- Closes the cable opening in the back of a painting robot's arm. It comes off for service.
- Datum: the middle of a flat machined pad on the arm, 62 wide and 286 long.
- Opening: 34 wide, from 115 below the datum to 79 above.
- Threads in the pad: M4 at 23.5 either side, at heights -130, -65, 0, 65 and 130. One more, 18 left and 111 up, takes the stud of a hose guide.
- A 1 mm rubber gasket lies between.
- Inside, a cable tie's post hangs from the cover by one M4 screw, on the middle line 25 below the datum.
- Outside, a 16 mm hose bundle is clipped under one of the edge screws and rubs along the surface.
- Air at 3 kPa inside; wet overspray outside.
- 300 a year.

The pad is flat, so the cover can be a flat sheet: 5052 aluminium, laser cut, tumbled to break the edges, and painted. No tool is needed.

Air pressure hardly loads it: 3 kPa on an opening of 34 x 194 mm is 20 N. The sheet has to press the gasket evenly between screws 65 mm apart and carry the cable tie and the hose clip. I make it 3 mm thick.

It measures 60 x 282 mm with 8 mm corners, just inside the pad, so no edge overhangs to catch the hose. All twelve holes are 4.5 mm: ten for the edge screws, one for the hose guide's stud, which goes on into the arm, and one for the cable tie. The tie's hole lies over the opening, so its screw is tightened from outside while the post hangs among the cables. The gasket does not seal this hole, so the screw goes in with sealant on its thread and under its head. The threads in the pad run through into the arm as well, so the edge screws and the guide's stud also get sealant on their threads.

CAD program (CadQuery, mm):

```python
"""Arm cover. The datum, the middle of the pad, is at x = 0, y = 261; y points up the arm, and z outward from the gasket."""

import cadquery as cq


def pairs(*points):
    """Each point and its mirror image across the middle line."""
    return [(way * x, y) for x, y in points for way in (1, -1)]


CLEAR = {3: 3.4, 4: 4.5, 5: 5.5, 6: 6.6, 8: 9, 10: 11}
BACK_W = 60
BACK_S = (120, 402)
BACK_T = 3
BACK_POINTS = pairs(*((23.5, 131 + 65 * k) for k in range(5)))
GUIDE_AT = (-18, 372)
ARM_TIE = (0, 236)  # on the cover

result = (
    cq.Workplane("XY", origin=(0, sum(BACK_S) / 2, 0))
    .box(BACK_W, BACK_S[1] - BACK_S[0], BACK_T, centered=(True, True, False))
    .edges("|Z")
    .fillet(8)
    .faces(">Z")
    .workplane(origin=(0, 0, 0))
    .pushPoints([*BACK_POINTS, GUIDE_AT, ARM_TIE])
    .hole(CLEAR[4])
)
```
